This is the face side of a toy puppy's hollow head, and it carries most of what the buyer sees first. Positions are (x from the middle, y toward the back, z up), in mm.

- Rear shell: meets it at y = 5. Four screws of 2 x 8 mm come from behind at x, z = ±17, 101 and ±28, 57; their heads bear at y = -15.5, on floors 1.5 mm thick.
- Eyes: discs of 27.6 mm with a 30.4 mm flange, at (±29, -27.7, 83.2), facing 51 degrees outward and 14 up. Each is lit evenly by one 5 mm lamp at (±25, -15, 81).
- Muzzle: bears at y = -39; screws at x, z = ±10, 70; wires pass at z = 71.
- Goggle mask: screws at (±10, -34, 91.5).
- Ears: held by the rear shell. Each root also sits over a raised pad, 24 mm wide, at (±34.2, 5, 100), which reaches 10 mm forward of the seam.
- Crest: screwed to the rear shell. Its post passes the roof in the middle, 4.9 mm wide there and from y = -1.5 back.
- Neck: a block 27 mm wide, from y = -6.5 back, passes the flat underside at z = 38. Inside the head it carries a flange 34 mm wide, from y = -10.5 back, 2.05 mm above the underside. The face slides on from the front, with its floor under the flange.
- Survives a 0.9 m drop; no screws visible in front, no paint.
- 100,000 a year.

All screws go in from behind, so the outside stays clean and the whole shell can draw forward out of one cavity. I mould it in white ABS, 2 mm thick, which takes a drop well.

Each eye sits in a sunk seat. Behind it a white funnel, 8 mm deep, opens from the lamp's socket to the full disc. It doesn't make the light even by itself: the lamp points 52 degrees away from the eye's axis, and its beam goes straight through the disc, about 6 mm from the middle toward the nose. So the lamp must be a diffused one and the back of the eye matt, and the glow must be looked at on a sample before the mould is cut. The lamp's seat is 5.1 mm in bore and points straight back, so it needs no slide although the eye is turned outward.

The muzzle sinks into a pocket with its floor at y = -39. Four bosses end at y = -17, where the rear shell's screws reach them. The holes in the lower two are 13 mm deep, but in the upper two that would leave only about 0.3 mm of skin on the sloping forehead. Those are 10 mm deep, which leaves the full 2 mm; the screws enter only 6.5 mm. At the seam a lip, 1.2 mm high, steps into the rear shell and keeps the two flush.

The underside is cut open for the neck from the back edge, so the face can slide on. This weakens the floor, and a rib on each side stiffens it again. A flame, raised by 0.8 mm, decorates the forehead.

CAD program (FreeCAD, mm):

```python
"""Front head shell."""

import math
import FreeCAD as App
import Part
from FreeCAD import Vector

WALL, THIN = 2.0, 1.5  # large shells; limbs and inner walls
DRAFT, PIN_DRAFT = 1.0, 0.7
PLAY = 0.1  # on each side of a moulded journal or spigot
GATE_ROOM = 0.6  # a flat or notch where a gate's vestige lies in a close seat
LIP = 1.2  # height of the stepped lip between two shells
PILOT, CLEAR, WELL, BOSS = 1.6, 2.3, 4.6, 4.2
WELL_OUT = WELL + 2.6
HEAD_SEAM, HEAD_FLOOR = 5, 38  # y of the seam, z of the flat under the chin
HEAD_SPANS = (42.4, (-45.2, HEAD_SEAM, 34.5), (33, 67, 115.2))
HEAD_FULLNESS = (2.06, (2.5, 1.8), (2.5, 2.7))
CHEEK_TUFTS = [((16, 30, 44.2), (-9, HEAD_SEAM + 0.5, 17), (48, 58, 68), (1.8, 2, 1.8)),
               ((16, 29, 41.5), (-15, HEAD_SEAM + 1, 15), (42, 50.5, 58), (2, (3.5, 2), 2))]
HEAD_SCREWS, HEAD_BOSS_END, HEAD_PILOT = [(17, 101), (28, 57)], -17, (10, 13)  # (x, z); y; depths, the upper less under the sloping forehead
EYE_CENTRE, EYE_OUT, EYE_UP, EYE_D = (29, -27.7, 83.2), 51, 14, 27.6
EYE_FLANGE, EYE_SEAT = 30.4, -2.6  # behind the mask
CUP_DEPTH, CUP_ANGLE = 8, 56  # light cup behind each eye
LED_AT = (25, -15, 81)
MASK_FIELD = 1.15
MASK_SCREW = (10, -34, 91.5)
EMBLEM = [(0, 100.8), (2.6, 101.7), (3.6, 106.2), (9.6, 107), (5.5, 111.4), (1.6, 109), (0, 110.4)]
EMBLEM_HEIGHT = 0.8
SOCKET_AT, SOCKET_TILT = (34.2, HEAD_SEAM, 100), 49  # the raised socket before each ear
SOCKET_PAD, PAD_HEIGHT, SOCKET_BUMP = (12, 10), 0.4, (7, (-6.5, 0, 6), (-1.8, -0.8, 3))
CREST_POST = (2.1, (-1.2, 4.6), (95.9, 117.8))
MUZZLE_SEAT = -39
JAW = (16.6, (-48, MUZZLE_SEAT + 1, -30), (48, 63.5, 82.2), (2.2, 4, 2.2))
SNOUT = (15.3, (-57.5, MUZZLE_SEAT + 1, -30), (62, 72, 81.8), (2.3, 2.5, 2.3))
MUZZLE_SCREW = (10, 70)
REED_WAY = (71, 9)
NECK_SPIGOT = 13.5
NECK_FRONT = -6.5
FLOOR_RIB = ((17.6, 18.8), 45)
X = Vector(1, 0, 0)
Y = Vector(0, 1, 0)
Z = Vector(0, 0, 1)


class Form:
    """A sculpted body. outside(x, y, z, grow) is zero on its skin when it is made larger by grow."""

    def __init__(self, outside, spans, axis, count):
        self.outside, self.spans, self.axis, self.count = outside, spans, axis, count


def egg(x, y, z, fullness=(2, 2, 2), axis=0, count=32):
    """A rounded body from its spans (low, widest, high), or half widths. Fullness 2 is an ellipse and 6 nearly
    square; a pair gives the low and the high side. It is lofted along axis."""
    spans = [s if isinstance(s, tuple) else (-s, 0, s) for s in (x, y, z)]
    powers = [n if isinstance(n, tuple) else (n, n) for n in fullness]
    size, root = min(high - low for low, _, high in spans) / 2, 1 / max(map(max, powers))

    def outside(x, y, z, grow):
        total = 0
        for v, (low, mid, high), (under, over) in zip((x, y, z), spans, powers):
            total += ((mid - v) / (mid - low + grow)) ** under if v < mid else ((v - mid) / (high - mid + grow)) ** over
        return (total ** root - 1) * size

    return Form(outside, spans, axis, count)


def soft_max(a, b, radius):
    return max(a, b) + max(1 - abs(a - b) / radius, 0) ** 3 * radius / 6


def blend(main, other, radius):
    """The main body with another one blended in, on both sides."""
    return Form(lambda x, y, z, grow: -soft_max(-main.outside(x, y, z, grow), -other.outside(abs(x), y, z, grow), radius),
                main.spans, main.axis, main.count)


def facet(main, plane, radius):
    """The main body flattened to a plane, on both sides, with a soft edge."""
    normal = plane.Rotation.multVec(Z)
    (a, b, c), d = normal, normal.dot(plane.Base)
    return Form(lambda x, y, z, grow: soft_max(main.outside(x, y, z, grow), a * abs(x) + b * y + c * z - d - grow, radius),
                main.spans, main.axis, main.count)


def spot(form, grow, tilt, turn):
    """The point of the skin that lies in a direction from the body's centre."""
    way = [math.sin(tilt) * math.cos(turn), math.sin(tilt) * math.sin(turn)]
    way = [*way[:form.axis], math.cos(tilt), *way[form.axis:]]
    way = [w * ((high - low) / 2 + w * ((high + low) / 2 - mid) / 2) for w, (low, mid, high) in zip(way, form.spans)]
    near, far = 0, 3
    for _ in range(19):
        point = [span[1] + (near + far) / 2 * w for span, w in zip(form.spans, way)]
        near, far = (near, (near + far) / 2) if form.outside(*point, grow) > 0 else ((near + far) / 2, far)
    return Vector(*point)


def loop(points, start=0):
    """A smooth closed curve through the points; its ends meet at the start point."""
    curve = Part.BSplineCurve()
    curve.interpolate(Points=points, PeriodicFlag=True, Parameters=[float(k) for k in range(len(points) + 1)])
    if start:
        curve.setOrigin(start + 1)
    return Part.Wire([curve.toShape()])


def girdle(form, grow=0.0, tilt=math.pi / 2, start=0):
    """One section of the body; without a tilt the widest, where its shells part."""
    return loop([spot(form, grow, tilt, math.pi * (1 + (2 * k + 1) / form.count)) for k in range(form.count)], start)


def skin(form, grow=0.0, start=0):
    """The body, lofted through its sections. A negative grow gives the room inside its wall."""
    last = form.count // 2
    sections = [girdle(form, grow, math.pi * k / last, start) for k in (0.15, 0.5, *range(1, last), last - 0.5, last - 0.15)]
    ends = [Part.Vertex(spot(form, grow, tilt, 0)) for tilt in (0, math.pi)]
    return Part.makeLoft([ends[0], *sections, ends[1]], True, False, False, 8)


def lip(form, way):
    """The plug from which one shell's stepped lip is hollowed. Its side's seam lies at the bottom, in the neck's way."""
    return Part.Face(girdle(form, -WALL / 2 - 0.08, start=form.count // 4)).extrude(way * LIP)


def heading(out, up=0):
    """A direction, turned from the nose toward the left side, and raised."""
    a, b = math.radians(out), math.radians(up)
    return Vector(math.sin(a) * math.cos(b), -math.cos(a) * math.cos(b), math.sin(b))


def both(*points):
    """Points of the left side, and their twins on the right."""
    return [(side * x, y, z) for x, y, z in points for side in (1, -1)]


def whole(half):
    """A symmetric outline from its left half, which starts and ends on the middle."""
    return [*half, *((-x, z) for x, z in half[-2:0:-1])]


def flip(shape):
    return shape.mirror(Vector(0, 0, 0), X)


def polygon(points):
    return Part.makePolygon([*points, points[0]])


def pegs(points, way, d, length, draft=DRAFT):
    """Bosses, pins or holes: d across at each point, and wider by the draft along way."""
    if draft:
        return [Part.makeCone(d / 2, d / 2 + length * math.tan(math.radians(draft)), length, Vector(*p), way) for p in points]
    return [Part.makeCylinder(d / 2, length, Vector(*p), way) for p in points]


def bore(points, way, steps):
    """Stepped holes along way; each step is a diameter and how far from the point it lies."""
    profile = [(0, steps[0][1]), *((d / 2, z) for d, z in steps), (0, steps[-1][1])]
    hole = Part.Face(polygon([Vector(x, 0, z) for x, z in profile])).revolve(Vector(0, 0, 0), Z, 360)
    return [hole.transformed(App.Placement(Vector(*p), App.Rotation(Z, way)).toMatrix()) for p in points]


def pilots(points, way, depth):
    """Cored holes for tapping screws, with a lead-in."""
    mouth, taper = PILOT + 0.08, 2 * math.tan(math.radians(PIN_DRAFT))
    return bore(points, way, [(CLEAR, 0), (mouth, (CLEAR - mouth) / 2), (mouth - depth * taper, depth)])


def wells(points, way, depth, well=WELL):
    """Wells for the mask's bosses, open along way, and the screws' holes through their floors; the heads bear on the other side of the floors."""
    return bore(points, way, [(CLEAR, -THIN - 0.05), (CLEAR, 0), (well, 0), (well + 2 * depth * math.tan(math.radians(DRAFT)), depth)])


def rib(x, y, z, draft=DRAFT):
    """A block between the given limits at its free end, the first y, and wider by the draft toward the second."""
    rims = []
    for end, more in zip(y, (0, abs(y[1] - y[0]) * math.tan(math.radians(draft)))):
        (a, b), (c, d) = [(min(s) - more, max(s) + more) for s in (x, z)]
        rims.append(polygon([Vector(a, end, c), Vector(b, end, c), Vector(b, end, d), Vector(a, end, d)]))
    return Part.makeLoft(rims, True, True)


def block(x, y, z):
    return Part.makeBox(*(abs(b - a) for a, b in (x, y, z)), Vector(min(x), min(y), min(z)))


def pair(shape):
    return [shape, flip(shape)]


def plane(origin, x_dir, z_dir):
    return App.Placement(Vector(*origin), App.Rotation(x_dir, z_dir.cross(x_dir), z_dir, "ZXY"))


EYE = plane(EYE_CENTRE, heading(EYE_OUT + 90), heading(EYE_OUT, EYE_UP))
SOCKET = plane(SOCKET_AT, heading(90, -SOCKET_TILT), heading(90, 90 - SOCKET_TILT))
CHIN = plane((0, HEAD_SEAM + 3, HEAD_FLOOR), X, heading(0, DRAFT - 90))
HEAD = egg(*HEAD_SPANS, HEAD_FULLNESS, axis=1, count=72)
for tuft in CHEEK_TUFTS:
    HEAD = blend(HEAD, egg(*tuft), 1.5)
HEAD = facet(HEAD, EYE * App.Placement(Vector(0, 0, -MASK_FIELD), App.Rotation()), 4)
HEAD = facet(HEAD, CHIN, 2)
JAW_FORM = egg(*JAW, axis=1, count=48)
SNOUT_FORM = egg(*SNOUT, axis=1)
BUMP_FORM = egg(*SOCKET_BUMP, axis=1)


def socket():
    """The pad and the bump from which the left ear rises."""
    cut_off = math.asin(3 / SOCKET_PAD[1])  # the pad ends 3 mm behind its centre
    arc = Part.ArcOfEllipse(Part.Ellipse(Vector(0, 0, -6), *SOCKET_PAD), math.pi - cut_off, 2 * math.pi + cut_off)
    chord = Part.LineSegment(arc.EndPoint, arc.StartPoint)
    pad = Part.Face(Part.Wire([arc.toShape(), chord.toShape()])).extrude(Z * 12)
    pad = pad.transformed(SOCKET.toMatrix()).common(skin(HEAD, PAD_HEIGHT))
    return pad.fuse(skin(BUMP_FORM).transformed(SOCKET.toMatrix()))


def head_half():
    """The head's outside, before the seam."""
    half = skin(HEAD).fuse(pair(socket()))
    return half.common(block((-60, 60), (HEAD_SEAM, -60), (20, 130)))


def light_cup(grow=0.0):
    """The funnel between the left LED and its eye."""
    rim, slope = EYE_D / 2 + grow / math.cos(math.radians(CUP_ANGLE)), math.tan(math.radians(CUP_ANGLE))
    depth, above = CUP_DEPTH + grow * 0.7, 3 if grow else 0.01
    cup = Part.makeCone(rim - depth * slope, rim + above * slope, depth + above, Vector(0, 0, EYE_SEAT - depth))
    return cup.transformed(EYE.toMatrix())


def pocket(form, grow, floor, mouth, start):
    """A sunk seat for a body of the face, from its floor forward to its mouth."""
    return Part.makeLoft([girdle(form, grow + more, start=start).translated(Vector(0, y - form.spans[1][1], 0))
                          for y, more in ((floor, 0), (mouth, 0.2))], True, True)


def muzzle_pocket(grow, floor, *notches):
    """The seats of jaw and snout in one; each one's seam lies inside the other."""
    jaw = pocket(JAW_FORM, grow, floor, -50, 30)
    snout = pocket(SNOUT_FORM, grow, floor, -50, 8)
    return jaw.fuse([snout, *notches]).removeSplitter()


bosses = both(*((x, HEAD_BOSS_END, z) for x, z in HEAD_SCREWS))
cup_wall = light_cup(2.3).fuse(pegs([LED_AT], -Y, 8, 8))
room = skin(HEAD, -WALL, start=1).cut([  # its seam runs between the light cup and the lower boss
    *pair(cup_wall),
    muzzle_pocket(0.2 + THIN, MUZZLE_SEAT + THIN),
    *pegs(bosses, -Y, BOSS, 26),
    *pegs(both(MASK_SCREW), -Y, WELL_OUT, 10),
    *pair(rib(FLOOR_RIB[0], (HEAD_SEAM - 0.5, -40), (30, FLOOR_RIB[1]), draft=0.5)),  # stiffen the floor beside the neck
])

emblem = Part.Face(polygon([Vector(x, -15, z) for x, z in whole(EMBLEM)])).extrude(Y * -30)
corners = [e for e in emblem.Edges if abs(e.CenterOfMass.y + 30) < 0.1 and e.CenterOfMass.z < 102]
emblem = emblem.makeFillet(2.5, corners).common(skin(HEAD, EMBLEM_HEIGHT))

eye_rims = [Part.Circle(Vector(0, 0, EYE_SEAT), Z, EYE_FLANGE / 2 + 0.15),
            Part.Ellipse(Vector(-1.9, -0.4, EYE_SEAT + 3), EYE_FLANGE / 2 + 2.3, EYE_FLANGE / 2 + 0.8)]
eye_seat = Part.makeLoft([Part.Wire([rim.toShape()]) for rim in eye_rims], True, True)
eye_seat = eye_seat.transformed(EYE.toMatrix()).fuse(light_cup())

shell = head_half().fuse([emblem, lip(HEAD, Y)]).cut(room)
gate = block((-1.6, 1.6), (-50, MUZZLE_SEAT), (JAW[2][0] - GATE_ROOM - PLAY, JAW[2][0] + 1))  # clears the muzzle's gate
cuts = [*pair(eye_seat), muzzle_pocket(0.15, MUZZLE_SEAT, gate)]
cuts.append(block((-NECK_SPIGOT - PLAY, NECK_SPIGOT + PLAY), (NECK_FRONT - 2 * PLAY, 10), (30, 45)))
for (x, z), depth in zip(HEAD_SCREWS, HEAD_PILOT):
    cuts += pilots(both((x, HEAD_BOSS_END, z)), -Y, depth)
cuts += pegs(both(LED_AT), -Y, 5.1, 12)  # seat of a 5 mm LED
cuts += wells(both(Vector(*MASK_SCREW) - Y * THIN), -Y, 10)
cuts += pegs(both((MUZZLE_SCREW[0], MUZZLE_SEAT, MUZZLE_SCREW[1])), Y, CLEAR, THIN + 0.1, draft=0)
cuts += pegs([(0, MUZZLE_SEAT, REED_WAY[0])], Y, REED_WAY[1], THIN + 0.1, draft=0)  # way for the reed switch's wires
cuts.append(block((-CREST_POST[0] - 0.45, CREST_POST[0] + 0.45), (CREST_POST[1][0] - 0.45, 10), (105, 120)))  # notch for the crest's post

result = shell.cut(cuts)
Part.show(result)
```
